- Carries oil from a hand pump's valve block to the press cylinder, and back when the press is released.
- Datum: the tube stop in the cylinder's fitting; x right, z up, mm. Both fittings lie in one plane.
- Cylinder end: stop at (0, 0); the tube leaves toward +x.
- Pump end: stop at (164, -168); the tube enters travelling toward +x.
- Fittings: cutting-ring type for 5/16 in tube. Each nut is 14 long, and two nut lengths of straight tube are needed to fit it.
- Pressure: 700 bar at most.
- A gauge line fills the plane beyond x = 149 above the pump end.
- Indoors, damp.
- 1,500 a year.

The fittings fix the outside at 7.94 mm, so wall and route are left. A 2 mm wall leaves a 3.9 mm bore. At 700 bar the hoop stress at the bore is 116 MPa, about a third of the yield of S355, which leaves room for pressure shocks and thinning in the bends.

The two ends are offset in height and face each other, so the pipe runs out, drops and runs on: two right-angle bends in one plane. I put the drop at x = 81, about halfway. Each end then keeps 65 mm of straight or more, against the 28 mm that the nuts need, and the drop stays well clear of the gauge line. Both bends have a 16 mm radius, twice the tube's diameter, so one bending tool makes them.

It is seamless cold-drawn tube, because a seam has no place at this pressure, and it is zinc plated against the damp.

CAD program (build123d, mm):

```python
"""Pressure pipe. From the cylinder's cap down to the valve block."""

from build123d import *

def inch(size):
    """A size of inch stock, in mm."""
    return round(25.4 * size, 3)


BARREL_Z0 = 1453
BARREL_L = 292
CAP_Z = BARREL_Z0 + BARREL_L
CAP_FLATS = 68
CAP_PORT = 15
PUMP_X = 244
RELEASE_Z = 1592
LEFT = -26
PIPE_D = inch(5 / 16)
PIPE_WALL = 2
PIPE_BEND = 16
FITTING_FLOOR = 10
PIPE_DROP_X = 125
PIPE_END_X = PUMP_X + LEFT - FITTING_FLOOR
PRESSURE_RUN = [(CAP_FLATS / 2 + FITTING_FLOOR, CAP_Z + CAP_PORT), (PIPE_DROP_X, CAP_Z + CAP_PORT), (PIPE_DROP_X, RELEASE_Z), (PIPE_END_X, RELEASE_Z)]
run = PRESSURE_RUN
wall = PIPE_WALL

corners = [(x - run[0][0], z - run[0][1]) for x, z in run]
with BuildPart() as pipe:
    with BuildLine(Plane.XZ) as path:
        FilletPolyline(*corners, radius=PIPE_BEND)
    with BuildSketch(Plane((0, 0, 0), z_dir=(corners[1][0], 0, corners[1][1]))):
        Circle(PIPE_D / 2)
        Circle(PIPE_D / 2 - wall, mode=Mode.SUBTRACT)
    sweep(path=path.line)

result = pipe.part
```
